- Carries a canister by its nose under a drone, and falls open to drop it.
- Datum: canister axis, x forward, at the gate's mid-height.
- Canister: up to 30 kg, 250 mm across, with an elliptical nose 110 mm deep. 883 N in a 3 g landing.
- Rear: a fixed 5 mm pin lies across at x = -152, in a fork with a 30.4 mm gap whose back is 9 mm behind the pin. The gate swings 110° down.
- Front: a ball bearing, 5 mm bore and 5 mm wide, must sit with its axis along x, centred at x = 141. A hook holds it from below and sweeps the space from x = 138 on.
- Wet, sooty air; no greasing.
- Quantity: 120 a year.

A ring centres a domed nose without any clamp, so the gate is a ring with an arm fore and aft, cut by laser from 8 mm 6061-T6 plate. The seat is 120 mm across and the ring 150, blended into the arms at 25 mm radius.

Taking the whole 883 N at the centre, the pivot's 425 N over 152 mm gives 65 N m. The ring's two sides, each 15 x 8 mm, then see about 202 MPa, below the 240 MPa yield. The load really spreads round the seat, so the true bending is lower.

The rear arm is 30 mm wide, 0.2 mm a side free in the fork, with a 5.1 mm cross hole. The front narrows to a nose that ends at x = 134, clear of the hook. A 5.03 mm hole, 16 mm deep, takes the bearing's pin. It is bonded, because only 1.5 mm of metal lies above and below it and a press fit would strain that.

CAD program (CadQuery, mm):

```python
"""Gate. The canister's nose rests in its ring."""

import math
import cadquery as cq

GATE_T = 8
GATE_W = 30
GATE_RING = 150
GATE_SEAT = 120
GATE_X = -152
GATE_NOSE = 134
GATE_TAIL = 5
GATE_PIN = 5
GATE_CORNER = 1.5
NOSE_PIN_IN = 14
NOSE_HOLE = 5.03


def half_round(corners):
    """Corners above the x axis, and their images below it."""
    return [*corners, *[(x, -y) for x, y in corners[::-1]]]


arm = (
    cq.Workplane("XY")
    .polyline(
        half_round(
            [
                (GATE_X - GATE_TAIL, GATE_W / 2 - GATE_CORNER),
                (GATE_X - GATE_TAIL + GATE_CORNER, GATE_W / 2),
                (GATE_NOSE - 30, GATE_W / 2),
                (GATE_NOSE, 7),
            ]
        )
    )
    .close()
    .extrude(GATE_T / 2, both=True)
)
arm = arm.edges("|Z").edges(">>X[-2]").fillet(20)
arm = arm.edges("|Z").edges(">>X").fillet(2)

gate = (
    cq.Workplane("XY")
    .circle(GATE_RING / 2)
    .extrude(GATE_T / 2, both=True)
    .union(arm)
    .edges("|Z")
    .filter(
        lambda e: abs(math.hypot(e.Center().x, e.Center().y) - GATE_RING / 2) < 0.001
        and abs(e.Center().y) > 1
    )
    .fillet(25)
)
gate = gate.cut(cq.Workplane("XY").circle(GATE_SEAT / 2).extrude(GATE_T, both=True))

pin_hole = (
    cq.Workplane("XZ", origin=(GATE_X, GATE_W / 2, 0))
    .circle((GATE_PIN + 0.1) / 2)
    .extrude(GATE_W)
)
nose_hole = (
    cq.Workplane("YZ", origin=(GATE_NOSE, 0, 0))
    .circle(NOSE_HOLE / 2)
    .extrude(-(NOSE_PIN_IN + 2))  # the pin is bonded, so that the thin walls stay unstressed
)

result = gate.cut(pin_hole).cut(nose_hole)
```
